In a pool robot this wall parts the open nose, where a brush turns, from the hull that the pump sucks on. Datum: x forward, z up from the floor, y from the centre line.

- Brush: axis at x 171.8, z 42.2, radius 44.
- Hull floor at z 17, deck underside at z 239. Chassis walls at y ±156.4, opening upward by 0.6°, up to z 144; above that, the shell's inside (surface supplied).
- Chassis walls have 4.5 mm holes at x 122.8, z 27 and x 138.5, z 114.
- Suction behind it 1.8 kPa, up to 9 with a blocked filter. Stop lugs stand close behind its foot and top edge.
- Gaps at the deck and shell at most 0.15 mm.
- Two 6.6 mm pegs of the shell point down from z 128 to 123.5 at x 157, y ±122. Together they push forward with 150 N; their distance scatters by ±0.8 mm.
- Two M12 sensors look forward at y ±45, z 168.
- 20,000 a year, in pool water.

It is a wall with two jobs: to hold back water and to take the handle's pull. I mould it in ABS, 3 mm thick, drawn fore and aft, with slides from the sides for the screw holes and from above for the ledges' slots.

The lower part curves round the brush at radius 47.5, which leaves 3.5 mm to the fins. Above, it stands upright at x 140. The outline follows floor, chassis and shell, with 0.15 mm at the deck and shell.

Suction loads it with roughly 0.31 x 0.22 m x 1.8 kPa = 120 N, and with 610 N at the 9 kPa of a blocked filter, so seven upright ribs and one level rib stiffen the front, and the lugs behind catch its edges. At 9 kPa a rib with its 30 mm of wall carries 0.27 N/mm over the 222 mm from floor to deck, as nothing stands behind the curve: 0.27 x 222² / 8 = 1,660 N mm, on 32 mm³ some 52 MPa. ABS yields at about 40, and the screws at the sides help too little to count on, so as drawn the wall isn't safe with a blocked filter. It must get seven more ribs on its rear, in line with those in front, 2 mm thick and 10 mm deep, from just above the lower lugs to just below the upper ones: on 103 mm³ that leaves 16 MPa, and a bow of under 4 mm. Bosses at the sides take screws through the chassis holes.

For the pegs, two gusseted ledges 3.4 mm thick reach forward. Their slots are 6.8 mm fore and aft, so both pegs bear, and 8.4 mm across, which gives each peg ±0.9 mm. Beside a slot, where the draft leaves 3.0 mm, 75 N on 13.2 x 3.0 mm is 1.9 MPa. The bar ahead of the slot, 3.6 mm wide, bears more: held at both ends over 8.4 mm, it bends with 75 x 8.4 / 8 = 79 N mm, on 6.3 mm³ about 12 MPa, which ABS stands.

The part in build123d (millimetres):

```python
"""Bulkhead. The ribbed black wall behind the open nose and its brush."""

from functools import cache
from math import hypot, radians, sqrt, tan
from build123d import *

WALL = 3
FINE = 0.6
SHUT = 0.15  # gap in the joints of the hull, from which the pump sucks
SLIP = 0.2  # play where a spigot slides into a moulded bore
FAR = 300  # reach of a cut that goes right through
SIDES = (-1, 1)  # right, left
PILOT = {2.9: 2.3, 3.5: 2.8, 4.2: 3.3}  # holes and bosses for the tapping screws
BOSS = {2.9: 6.5, 3.5: 7.5, 4.2: 9}
SKIN = [(50, -203, 206, 187, 50, 40), (139, -197, 203, 183, 52, 42), (165, -194, 199, 181, 53, 43), (192, -190, 193, 178, 54, 45),
        (220, -186, 181, 175, 56, 50), (242, -182, 168, 172, 58, 55), (252, -179, 160, 166, 56, 57), (260, -174, 151, 155, 54, 57),
        (267, -166, 140, 139, 50, 55), (272, -157, 128, 119, 44, 50), (276, -143, 110, 88, 38, 42), (278, -95, 65, 36, 20, 20)]
BOW_TAIL, BOW_NOSE, BOW_SIDE, BOW_SPAN = 12, 4, 3, 180  # how far each face falls back from its middle, over that span
DECK_Z = 242
SLOT_HALF = 107
WHEELBASE, AXLE_Z = 295, 66
AXLE_X = WHEELBASE / 2
MODULE = 2
INNER_N = 48
BRUSH_N = 14
BRUSH_R = 44
FIN_BEND = 1.8  # the floor bends every other fin so far: one row scrubs at a time, with 2.6 N, and the nose stays down under water
BRUSH_Z = BRUSH_R - FIN_BEND
BRUSH_X = AXLE_X + sqrt((MODULE * (INNER_N - BRUSH_N) / 2) ** 2 - (AXLE_Z - BRUSH_Z) ** 2)
INSIDE_Y = 156.4
FLOOR_Z = 14
RIM_Z = 144
FLOOR_TOP = FLOOR_Z + WALL
BULKHEAD_X, HOOD_R = 140, BRUSH_R + 3.5
HOOD_X = BRUSH_X - HOOD_R
HANDLE_PEGS, PEG_D, PEG_SLOT_L, LEDGE_Z, LEDGE_T = [(157, s * 122) for s in SIDES], 6.6, 8.4, 128, 3.4
BULKHEAD_SCREWS = [(HOOD_X - WALL / 2, 27), (BULKHEAD_X - WALL / 2, 114)]  # x, z
EYE_Y, EYE_Z = 45, 168  # infrared sensors


def slope(angle):
    return tan(radians(angle))


def block(x0, x1, y0, y1, z0, z1):
    (x0, x1), (y0, y1), (z0, z1) = sorted((x0, x1)), sorted((y0, y1)), sorted((z0, z1))
    return Solid.make_box(x1 - x0, y1 - y0, z1 - z0, Plane(origin=(x0, y0, z0)))


def post(at, way, d, length, draft=FINE):
    """A round boss or core pin: d across where it starts, narrowing by the draft along its way."""
    plane = Plane(origin=at, z_dir=way)
    return Solid.make_cone(d / 2, d / 2 - length * slope(draft), length, plane) if draft else Solid.make_cylinder(d / 2, length, plane)


def hole(at, way, d, length):
    return post(at, way, d, length, 0)


def pilot(at, way, screw, length):
    """The cored hole for a tapping screw."""
    return post(at, way, PILOT[screw] + 0.15, length)


def pad(at, w, l, r, height, draft=FINE, plane=Plane.XY):
    """A rounded rectangle, w by l where it starts, narrowing by the draft over its height (which may be negative)."""
    with BuildPart() as shape:
        for rise in (0, height):
            less = abs(rise) * slope(draft)
            with BuildSketch(plane.offset(at[2] + rise)), Locations(at[:2]):
                RectangleRounded(w - 2 * less, l - 2 * less, max(r - less, 0.2)) if r else Rectangle(w - 2 * less, l - 2 * less)
        loft(ruled=True)
    return shape.part.solid()


def outline(points, radii=()):
    """A face inside the points, with the corners in radii, (index, radius), rounded."""
    face = Face(Wire.make_polygon(points))
    for index, r in radii:
        face = face.fillet_2d(r, [face.vertices().sort_by_distance(points[index])[0]])
    return face


def across(face, y0=-FAR, y1=FAR):
    """A side view (x, z), drawn through from y0 to y1."""
    return Solid.extrude(Plane.XZ.offset(-y0) * face, (0, y1 - y0, 0))


def along(face, x0, x1):
    """A front view (y, z), drawn through from x0 to x1."""
    return Solid.extrude(Plane.YZ.offset(x0) * face, (x1 - x0, 0, 0))


def paired(*shapes):
    """Features of the left side, and their mirror images."""
    return [*shapes, *(shape.mirror(Plane.XZ) for shape in shapes)]


UP = (0, 0, 1)
ASTERN = (-1, 0, 0)
LEFT = (0, 1, 0)
RIGHT = (0, -1, 0)


def even(rows, count):
    """Rows at even steps, on curves that pass through the given ones and never overshoot them."""
    steps = [hypot(b[0] - a[0], max(abs(v - u) for u, v in zip(a[1:4], b[1:4]))) for a, b in zip(rows, rows[1:])]
    rates = [[(v - u) / h for u, v in zip(a, b)] for a, b, h in zip(rows, rows[1:], steps)]
    slopes = [rates[0], *([2 * p * q / (p + q) if p * q > 0 else 0 for p, q in zip(a, b)] for a, b in zip(rates, rates[1:])), rates[-1]]
    out = []
    for i in range(count):
        s, k = i * sum(steps) / (count - 1), 0
        while k < len(steps) - 1 and s > steps[k]:
            s, k = s - steps[k], k + 1
        t, h = s / steps[k], steps[k]
        out.append([(1 + 2 * t) * (1 - t) ** 2 * a + t * (1 - t) ** 2 * h * p + t * t * (3 - 2 * t) * b + t * t * (t - 1) * h * q
                    for a, b, p, q in zip(rows[k], rows[k + 1], slopes[k], slopes[k + 1])])
    return out


def skin_poles(z, tail, nose, half, rear, front):
    """The poles of a section's left half, from the middle of the nose to the middle of the tail."""
    near, far = 0.55, 1.35
    run = (nose - far * front - tail - far * rear) / 3
    corner = lambda x, r, way: [(x, 0), (x, (half - far * r) / 3), (x, half - far * r), (x, half - near * r),
                                (x - way * near * r, half), (x - way * far * r, half), (x - way * (far * r + run), half)]
    middle, reach = (tail + nose) / 2, (nose - tail) / 2
    return [Vector(x - (x - middle) / reach * (BOW_NOSE if x > middle else BOW_TAIL) * (y / BOW_SPAN) ** 2,
                   y * (1 - BOW_SIDE / BOW_SPAN * ((x - middle) / BOW_SPAN) ** 2), z)
            for x, y in corner(nose, front, 1) + corner(tail, rear, -1)[::-1]]


@cache
def skin(depth=0):
    """The body as one solid, or the room that lies so far under its surface."""
    net, sections = [skin_poles(*row) for row in even(SKIN, 26)], []
    for i, row in enumerate(net):
        poles = []
        for j, pole in enumerate(row):
            k = 0 if j < 2 else len(row) - 1 if j > len(row) - 3 else j  # the two halves meet without a crease
            round_it = row[k + 1] - row[k - 1] if k == j and 0 < j < len(row) - 1 else Vector(0, 1 if k == 0 else -1, 0)
            out = round_it.cross(net[min(i + 1, len(net) - 1)][k] - net[max(i - 1, 0)][k]).normalized()
            out = Vector(out.X, out.Y, 0) if i == 0 else Vector(UP) if i == len(net) - 1 else out
            poles.append(pole - out * depth)
        knots = [0] * 3 + list(range(len(poles) - 2)) + [len(poles) - 3] * 3
        sections.append(Wire([Edge.make_bspline(side, knots, 3) for side in (poles, [Vector(p.X, -p.Y, p.Z) for p in poles[::-1]])]))
    return Solid.make_loft(sections)


def inside_y(z):
    return INSIDE_Y + (z - FLOOR_TOP) * slope(FINE)


def behind_bulkhead(less=0):
    """All behind the bulkhead's front face, which curves over the brush."""
    r, x = HOOD_R + less, BULKHEAD_X - less
    top = (x, BRUSH_Z + sqrt(r**2 - (BRUSH_X - x) ** 2))
    with BuildSketch() as side:
        with BuildLine():
            RadiusArc((BRUSH_X - r, BRUSH_Z), top, r)
            Polyline(top, (x, FAR), (0, FAR), (0, 0), (BRUSH_X - r, 0), (BRUSH_X - r, BRUSH_Z))
        make_face()
    return across(side.face())


def bulkhead_pilots():
    return paired(*(pilot((x, inside_y(z) + 1, z), RIGHT, 4.2, 16) for x, z in BULKHEAD_SCREWS))


def peg_slots(height=LEDGE_T):
    """In the ledges, across the robot: the shell's pegs bear fore and aft, and are free sideways."""
    with BuildPart() as slots:
        with BuildSketch(Plane.XY.offset(LEDGE_Z - LEDGE_T)), Locations(HANDLE_PEGS):
            SlotOverall(PEG_SLOT_L, PEG_D + SLIP, rotation=90)
        extrude(amount=height, taper=-FINE)
    return slots.solids()


step, top = RIM_Z + SHUT, DECK_Z - WALL - SHUT
half = [(inside_y(FLOOR_TOP), FLOOR_TOP), (inside_y(step), step), (FAR, step), (FAR, top)]
edge = along(outline(half + [(-y, z) for y, z in half[::-1]]), 0, FAR)
forward = lambda y, z, w, h, x, length: pad((y, z, x), w, h, 0, length, plane=Plane.YZ)
with BuildPart() as bulkhead:
    add(behind_bulkhead() - behind_bulkhead(WALL))
    add(paired(*(hole((x, inside_y(z) - 17.5, z), LEFT, BOSS[4.2], 20) for x, z in BULKHEAD_SCREWS)))
    add(edge, mode=Mode.INTERSECT)
    add(block(0, FAR, -FAR, FAR, step, top) - skin(WALL + SHUT), mode=Mode.SUBTRACT)  # it follows the shell's inside
    add([forward(y, 138, 2, 110, BULKHEAD_X, 4) for y in range(-90, 91, 30)] + [forward(0, 96, 2 * SLOT_HALF, 2, BULKHEAD_X, 4)])
    for x, y in HANDLE_PEGS:  # ledges that take the handle's load
        add(forward(y, LEDGE_Z - LEDGE_T / 2, 22, LEDGE_T, BULKHEAD_X, x + 7 - BULKHEAD_X))
        add([forward(y + s * 9, LEDGE_Z - 13, 2.4, 24, BULKHEAD_X, 24) & across(outline([(BULKHEAD_X, LEDGE_Z - 24), (x + 7, LEDGE_Z - 3), (x + 7, LEDGE_Z - 1), (BULKHEAD_X, LEDGE_Z - 1)])) for s in SIDES])
    add([*bulkhead_pilots(), *peg_slots()], mode=Mode.SUBTRACT)
    add([hole((BULKHEAD_X, s * EYE_Y, EYE_Z), ASTERN, 12.2, WALL) for s in SIDES], mode=Mode.SUBTRACT)  # M12 sensors

result = bulkhead.part
```
